This arm carries one motor and rotor of a folding toy quadcopter. Datum: hinge axis at mid-height; x outward, z up, in mm.

- Hinge: 3.6 post between faces at z 2.5 and −2.7, with a 4 × 1 O-ring on the lower face. It folds 115°, clockwise from above.
- Stops: open, a block fills 56° to 105° from the arm's line, away from the fold, beyond radius 3.25. Folded, a flat meets the other flank at x 5.4 to 7.1, 4.7 off the line.
- Motor: 7 × 16, front at x 43.4, on the centreline. Two 0.6 leads with a plug already fitted leave upward beside the post.
- Rotor axis x 52: bush 3 × 1.5, flange face z 2.7; gear of radius 5.73 below the motor's axis. Above the bush, the hub's neck, 4.0 across and 3.6 at its foot, ends at z 4.33.
- Guard sockets: 2.0 hexagons at x 55.9, y ±2.7.
- Bottom cover: screws at x 16.4, at 45.9 (y ±5.2) and at 59.5. It carries a landing leg under the rotor. Its detent tongue, 1.7 thick and up to 5.3 wide, lies in the root from x 3.4 to its fulcrum at 12.8, with its underside at z −2.5.

A hand may force 11 N at the rotor. A skidding landing may push the leg outward along the arm with 7 N, at z −29.1. 300,000 a year.

The arm is an ABS trough, open below so that a two-plate mould can make it and motor and gear can be laid in. It is 9.4 mm wide and 9.1 mm high, with walls of about 1 mm.

At the hinge only 5.2 mm of height is free, so the root drops to 5.0 mm. That is also where the bending peaks, at 11 × 52 = 572 N·mm. The root's top is therefore 1.8 mm thick and its flanks 1.9 mm. A skidding landing bends the root upward with 7 × 29.1 = 204 N·mm; over a section modulus of about 19 mm³ that is 11 MPa, and ABS yields near 40. One flank has a 1.2 mm slit, because a lead with its plug on can't be threaded through a hole and has to be laid in sideways.

Behind the hinge the root is cut back to a 6 mm sleeve, where the stop block travels. Two cradle ribs, bored 0.08 mm under the motor's size, grip the can. Five slots and a window above it let heat out. Three small crush ribs hold the bush, so the bore itself needn't be exact.

The model, in FreeCAD:

```python
"""Front right arm."""

from math import cos, radians, sin, tan
import FreeCAD as App
import Part
from FreeCAD import Vector

RIB = 1.1
DRAFT = 1.0
DEEP_DRAFT = 0.6
PLAY = 0.1
EDGE_R = 0.35  # on the arm's outer edges
SMALL_PILOT = 0.95
BOSS_D = 3.2
CRUSH, CRUSH_ROOM = 0.045, 0.04  # how far a crush rib stands into what it holds, and the room between the ribs
RING_BORE, RING_CORD, RING_SQUEEZE = 4.0, 1.0, 0.2  # an O-ring with silicone grease gives the hinge its friction
FRONT_ARM = 52.0
ARM_W, ARM_H, ROOT_H, ARM_WALL, ARM_SIDE, ROOT_WALL = 9.4, 9.1, 5.0, 1.0, 1.1, 1.8
STEP_X, STEP_SKEW, STEP_RUN = 12.6, 14.0, 1.0
ROOT_SIDE, ROOT_SIDE_X = 1.9, (3.8, 14.5)  # thicker flanks where the root is low
PIVOT_D = 3.6
SLEEVE_D = 6.0
SHOULDER_ANGLE, CURL_ANGLE = -56.0, 136.0  # from the second, round the back to the first, the root is cut back to its sleeve, for the stop
FORK_LOW = ROOT_H / 2 + 2 * PLAY
RING_SEAT_Z = RING_CORD - RING_SQUEEZE - FORK_LOW
TONGUE_X, TONGUE_T, TONGUE_TIP = 12.8, 1.7, (4.75, 1.4)  # fulcrum, thickness, narrow end
ARM_SCREW_X = 16.4
WIRE_SLOT, WIRE_SLIT_X = (0.3, 3.3, 2.6, 3.45), (2.1, 3.3)  # in the root's top, and the slit in the flank by which the leads are laid in
GROOVE_BACK, VENT_BACK, VENT_PITCH, VENTS, VENT_SIZE = 30.7, 14.1, 2.2, 5, (0.8, 5.8)
WINDOW_BACK, WINDOW_SIZE = 10.5, (2.9, 6.9)
LUG_BACK = 6.1
LUG_Y = 5.2
LUG_D = 2.8
LUG_SEAT_D = 3.9
LUG_Z = (-2.7, 1.8)
POD_R, POD_SHOULDER, POD_TOP, POD_CAP_R = 7.0, 3.1, 5.1, 5.7
TIP = [(3.0, 5.0), (5.3, 5.0), (9.9, 1.4)]
TIP_BOTTOM, TIP_TOP = -3.8, 2.7
GUARD_SOCKET, GUARD_AF = (3.9, 2.7), 2.0
TIP_SCREW_X = 7.5
MOTOR_D = 7.0
MOTOR_L = 16.0
MOTOR_BACK = 8.6
CRADLES = (12.8, 24.0)
BUSH_D, BUSH_L, BUSH_FLANGE_D, BUSH_FLANGE_T, SEAT_RIB_R = 3.0, 1.5, 3.8, 0.3, 0.3
BUSH_Z = 2.7
BUSH_PROUD = 0.05
MOTOR_PRESS = 0.08
HUB_NECK_D = 4.0
HUB_END_D = 3.6


def both(points):
    """Points of the left side, and their twins on the right."""
    return [(x, side * y) for x, y in points for side in (1, -1)]


def closed(half):
    """An outline from its left half."""
    return [*half, *[(x, -y) for x, y in reversed(half)]]


def pair(outline):
    """An outline on the left side, and its twin on the right."""
    return outline, [(x, -y) for x, y in outline]


def box(x0, x1, y0, y1):
    return [(x0, y0), (x1, y0), (x1, y1), (x0, y1)]


def polar(r, angle):
    return r * cos(radians(angle)), r * sin(radians(angle))


def sense(outline):
    """1 for an outline that runs anticlockwise, else -1."""
    return 1 if sum(a[0] * b[1] - b[0] * a[1] for a, b in zip(outline, outline[1:] + outline[:1])) > 0 else -1


def inset(outline, by):
    """The outline with every side moved inward."""
    way = sense(outline)
    corners = []
    for a, b, c in zip(outline[-1:] + outline[:-1], outline, outline[1:] + outline[:1]):
        n1 = Vector(a[1] - b[1], b[0] - a[0], 0).normalize() * way
        n2 = Vector(b[1] - c[1], c[0] - b[0], 0).normalize() * way
        p = Vector(b[0], b[1], 0) + (n1 + n2) * (by / (1 + n1.dot(n2)))
        corners.append((p.x, p.y))
    return corners


def plan(z, outline):
    """An outline (x, y) at a height."""
    points = [Vector(x, y, z) for x, y in outline]
    return Part.makePolygon(points + points[:1])


def rounded(z, outline, r):
    """An outline (x, y) at a height, with round corners."""
    arcs = []
    for a, b, c, o in zip(outline[-1:] + outline[:-1], outline, outline[1:] + outline[:1], inset(outline, r)):
        a, b, c, o = [Vector(x, y, z) for x, y in (a, b, c, o)]
        u, v = (a - b).normalize(), (c - b).normalize()
        reach = (o - b).dot(u)
        arcs.append((b + u * reach, o + (b - o).normalize() * r, b + v * reach))
    edges = []
    for arc, following in zip(arcs, arcs[1:] + arcs[:1]):
        edges.append(Part.Arc(*arc).toShape())
        edges.append(Part.LineSegment(arc[2], following[0]).toShape())
    return Part.Wire(edges)


def oblong(z, a, b, r):
    """A slot at a height, round the centres a and b."""
    a, b = Vector(a[0], a[1], z), Vector(b[0], b[1], z)
    along = (b - a).normalize() * r
    side = Vector(-along.y, along.x, 0)
    return Part.Wire([
        Part.LineSegment(a - side, b - side).toShape(),
        Part.Arc(b - side, b + along, b + side).toShape(),
        Part.LineSegment(b + side, a + side).toShape(),
        Part.Arc(a + side, a - along, a - side).toShape(),
    ])


def prism(wire, height):
    return Part.Face(wire).extrude(Vector(0, 0, height))


def loft(lower, upper):
    return Part.makeLoft([lower, upper], True, True)


def side_view(y, outline):
    """An outline (x, z) at y."""
    points = [Vector(x, y, z) for x, z in outline]
    return Part.Face(Part.makePolygon(points + points[:1]))


def revolved(profile, x=0, y=0):
    """A profile (r, z) turned about the upright axis through x, y."""
    return side_view(y, [(x + r, z) for r, z in profile]).revolve(Vector(x, y, 0), Vector(0, 0, 1), 360)


def drafted(z, height, outline, angle=DEEP_DRAFT):
    """A prism that narrows away from z, upward or (with a negative height) downward, with sharp corners."""
    return loft(plan(z, outline), plan(z + height, inset(outline, abs(height) * tan(radians(angle)))))


def drafted_disc(z, height, x, d, angle):
    """A round post that narrows away from z, upward or (with a negative height) downward."""
    h = abs(height)
    return Part.makeCone(d / 2, d / 2 - h * tan(radians(angle)), h, Vector(x, 0, z), Vector(0, 0, 1 if height > 0 else -1))


def drafted_oblong(z, height, x0, x1, r):
    return loft(oblong(z, (x0, 0), (x1, 0), r), oblong(z + height, (x0, 0), (x1, 0), r - height * tan(radians(DRAFT))))


def round_top(solid, z):
    return solid.makeFillet(EDGE_R, [e for e in solid.Edges if abs(e.CenterOfMass.z - z) < 1e-4])


def bush_seat(z, x, height):
    """A bore with three round crush ribs, which alone touch the bush."""
    ribs = []
    for k in range(3):
        rib_x, rib_y = polar(BUSH_D / 2 - CRUSH + SEAT_RIB_R, 120 * k)
        ribs.append(Part.makeCylinder(SEAT_RIB_R, height + 2, Vector(x + rib_x, rib_y, z - 1)))
    return Part.makeCylinder(BUSH_D / 2 + CRUSH_ROOM, height, Vector(x, 0, z)).cut(ribs)


def tip_outline(length, by=0.0):
    return inset(closed([(length + x, y) for x, y in TIP]), by)


def lug_centres(length):
    return both([(length - LUG_BACK, LUG_Y)])


def pod_screws(length, leg):
    return lug_centres(length) + [(length + TIP_SCREW_X, 0)] * leg


def lug_plan(length, z, more=0.0):
    """The cover's screw lugs, which reach out through the arm's walls."""
    x = length - LUG_BACK
    return oblong(z, (x, -LUG_Y), (x, LUG_Y), LUG_SEAT_D / 2 + more)


def arm_room(length, leg):
    """The hollow of an arm, with its sleeve, cradles and bosses left standing."""
    low, ceiling, width = -ARM_H / 2, ARM_H / 2 - ARM_WALL, ARM_W - 2 * ARM_SIDE
    tip_ceiling, hub_r = TIP_TOP - 1.3, BUSH_D / 2 + 1.7
    rear = length - MOTOR_BACK - MOTOR_L

    vault = revolved([(hub_r, 0), (POD_R - 1.1, 0), (POD_R - 1.15, POD_SHOULDER - 0.5), (POD_CAP_R - 1, POD_TOP - 1.1), (hub_r + 0.1, POD_TOP - 1.1)], length)
    vault = vault.cut(Part.makeBox(10, 20, 20, Vector(length + 0.8, -10, -10)))

    motor = Part.makeCylinder((MOTOR_D - MOTOR_PRESS) / 2, length, Vector(0, 0, 0), Vector(1, 0, 0))
    cradles = [Part.makeBox(RIB, 2 * width, ARM_H / 2, Vector(length - back - RIB / 2, -width, 0)).cut(motor) for back in CRADLES]

    room = drafted_oblong(low, ceiling - low, 0, length - 7.5, width / 2)
    room = room.fuse(drafted(low, ceiling - low, box(length - 9, length - 3.5, -width / 2, width / 2), DRAFT))
    root = [(-6, ROOT_H / 2 - ROOT_WALL), (STEP_X + 1, ROOT_H / 2 - ROOT_WALL), (STEP_X + 2.3, ARM_H / 2), (-6, ARM_H / 2)]
    room = room.cut(side_view(6, root).extrude(Vector(0, -12, 0)))
    room = room.fuse(drafted_disc(low, tip_ceiling - low, length, 2 * (POD_R - ARM_WALL), DRAFT))
    room = room.fuse(drafted(low, tip_ceiling - low, tip_outline(length, ARM_WALL), DRAFT))
    room = room.fuse(vault).removeSplitter()
    for cradle in cradles:
        room = room.cut(cradle)

    # Hinge sleeve, the solid corner behind the stop's shoulder, thick flanks, screw boss, the fulcrum of the detent tongue and the motor's end stops
    flank, (corner_x, corner_y) = ARM_W / 2 - ROOT_SIDE, (TONGUE_TIP[0] - 0.15, TONGUE_TIP[1] + 0.15)
    solid = [(-width, -width), (ROOT_SIDE_X[1], -width), (ROOT_SIDE_X[1], -flank), (corner_x + flank - corner_y, -flank), (corner_x, -corner_y), (WIRE_SLOT[0] + 0.6, -corner_y), (WIRE_SLOT[0] + 0.6, width), (-width, width)]
    standing = [
        drafted_disc(ceiling, -ARM_H, 0, SLEEVE_D, DEEP_DRAFT),
        drafted(ceiling, -ARM_H, solid),
        drafted(ceiling, -ARM_H, box(*ROOT_SIDE_X, flank, width)),
        drafted_disc(ceiling, -(ceiling - LUG_Z[0] - 0.4), ARM_SCREW_X, BOSS_D, DRAFT),
        drafted(ceiling, -(ceiling + ROOT_H / 2 - TONGUE_T), box(TONGUE_X, ARM_SCREW_X, -0.7, 0.7)),
    ]
    if leg:
        standing.append(drafted(tip_ceiling, -(tip_ceiling - LUG_Z[0]), box(length + TIP_SCREW_X - 1.4, length + TIP[-1][0], -4, 4), DRAFT))
    stops = [*pair(box(length - MOTOR_BACK + 0.05, length - MOTOR_BACK + 1.35, 2.2, width)), *pair(box(rear - 1.55, rear - 0.25, 2.4, width))]
    standing += [drafted(ceiling, -(ceiling + 1.5), stop) for stop in stops]
    for part in standing:
        room = room.cut(part)
    return room.removeSplitter()


def root_steps():
    """What is cut from above and below to leave the root; the steps run askew."""
    skew = tan(radians(STEP_SKEW))
    x = STEP_X + 6 * skew
    steps = []
    for way in (1, -1):
        step = [(-9, way * ROOT_H / 2), (x - STEP_RUN, way * ROOT_H / 2), (x + STEP_RUN / 2, way * (ARM_H / 2 + 1)), (-9, way * (ARM_H / 2 + 1))]
        steps.append(side_view(6, step).extrude(Vector(-12 * skew, -12, 0)))
    return steps


def stop_relief():
    """The sector of the root in which the body's stop block travels."""
    low, reach = -ROOT_H / 2, ARM_W
    sector = drafted(low, ROOT_H, [(0, 0), polar(reach, CURL_ANGLE), (-reach, 0), (-reach, -reach), polar(reach, SHOULDER_ANGLE)], -DEEP_DRAFT)
    return sector.cut(drafted_disc(low, ROOT_H, 0, SLEEVE_D, DEEP_DRAFT))


def arm_shell(length, leg):
    """An arm that folds toward its own +y; over a leg, its tip takes a screw."""
    low = -ARM_H / 2
    pod = [(0, low), (POD_R, low), (POD_R - 0.13, POD_SHOULDER), (POD_CAP_R + 0.2, ARM_H / 2 - 0.1), (POD_CAP_R, POD_TOP - 0.3), (POD_CAP_R - 0.4, POD_TOP), (0, POD_TOP)]
    guard_seat = closed([(length + 1.9, 3.6), (length + 3.1, 4.8), (length + 9, 4.8)])

    arm = round_top(drafted_oblong(low, ARM_H, 0, length, ARM_W / 2), ARM_H / 2)
    for step in root_steps():
        arm = arm.cut(step)
    arm = arm.cut(stop_relief())
    arm = arm.fuse(revolved(pod, length))

    narrowing = (TIP_TOP - TIP_BOTTOM) * tan(radians(DRAFT))
    tip = loft(rounded(TIP_BOTTOM, tip_outline(length), 0.6), rounded(TIP_TOP, tip_outline(length, narrowing), 0.6 - narrowing))
    arm = arm.fuse(round_top(tip, TIP_TOP)).removeSplitter()

    # Seat and hexagon sockets for a blade guard
    arm = arm.cut(loft(plan(TIP_TOP, guard_seat), plan(POD_TOP + 0.2, inset(guard_seat, -0.2))))
    arm = arm.fuse(drafted_disc(TIP_TOP, POD_TOP - TIP_TOP, length, HUB_NECK_D + 2.2, 3))

    # Screw bosses beside the pod
    boss = [(0, LUG_Z[0]), (LUG_D / 2, LUG_Z[0]), (LUG_D / 2 - 0.07, LUG_Z[1] - 0.4), (LUG_D / 2 - 0.45, LUG_Z[1]), (0, LUG_Z[1])]
    for x, y in lug_centres(length):
        arm = arm.fuse(revolved(boss, x, y))
    arm = arm.removeSplitter()

    arm = arm.cut(arm_room(length, leg))
    arm = arm.cut(prism(lug_plan(length, low, PLAY), LUG_Z[0] - low))
    hexagon = [polar(GUARD_AF / 2 / cos(radians(30)), 30 + 60 * k) for k in range(6)]
    for x, y in both([(length + GUARD_SOCKET[0], GUARD_SOCKET[1])]):
        arm = arm.cut(prism(plan(0, [(x + dx, y + dy) for dx, dy in hexagon]), TIP_TOP + 0.5))

    # Groove, vents and window
    arm = arm.cut(Part.makeBox(0.6, ARM_W + 1, 0.5, Vector(length - GROOVE_BACK - 0.3, -(ARM_W + 1) / 2, ARM_H / 2 - 0.25)))
    openings = [(length - VENT_BACK - k * VENT_PITCH, VENT_SIZE) for k in range(VENTS)] + [(length - WINDOW_BACK, WINDOW_SIZE)]
    for x, (w, h) in openings:
        arm = arm.cut(prism(rounded(ARM_H / 2 - ARM_WALL - 0.1, box(x - w / 2, x + w / 2, -h / 2, h / 2), 0.2), 2))

    # Hinge bore with the O-ring's seat, wire slot, bush seat and pilot holes
    bore, ring = PIVOT_D / 2 + PLAY, RING_BORE / 2 + RING_CORD + 0.25
    arm = arm.cut(revolved([(0, -3), (ring, -3), (ring, RING_SEAT_Z), (bore, RING_SEAT_Z), (bore, ROOT_H / 2 - 0.2), (bore + 0.2, ROOT_H / 2), (0, 3)]))
    arm = arm.cut(prism(rounded(ROOT_H / 2 - ROOT_WALL, box(*WIRE_SLOT), 0.25), ROOT_WALL))
    arm = arm.cut(drafted(-ROOT_H / 2, ROOT_H, box(*WIRE_SLIT_X, WIRE_SLOT[3] - 0.3, ARM_W), -DEEP_DRAFT))
    seat_z, well_z, flange = BUSH_Z + BUSH_FLANGE_T, BUSH_Z + BUSH_L - BUSH_PROUD, BUSH_FLANGE_D / 2 + 0.2
    seat = [(0, 0), (flange + 0.05, 0), (flange, seat_z), (BUSH_D / 2 + 0.15, seat_z), (1.0, seat_z + 0.65), (1.0, well_z), (HUB_END_D / 2 + 0.2, well_z), (HUB_NECK_D / 2 + 0.2, POD_TOP), (0, POD_TOP)]
    arm = arm.cut(revolved(seat, length))
    arm = arm.cut(bush_seat(seat_z, length, well_z - seat_z))
    for x, y in pod_screws(length, leg):
        arm = arm.cut(Part.makeCylinder(SMALL_PILOT / 2, 5.4, Vector(x, y, low)))
    arm = arm.cut(Part.makeCylinder(SMALL_PILOT / 2, 6.0, Vector(ARM_SCREW_X, 0, low)))
    return arm.removeSplitter()


shape = arm_shell(FRONT_ARM, leg=True)

result = shape.mirror(Vector(0, 0, 0), Vector(0, 1, 0))
Part.show(result)
```
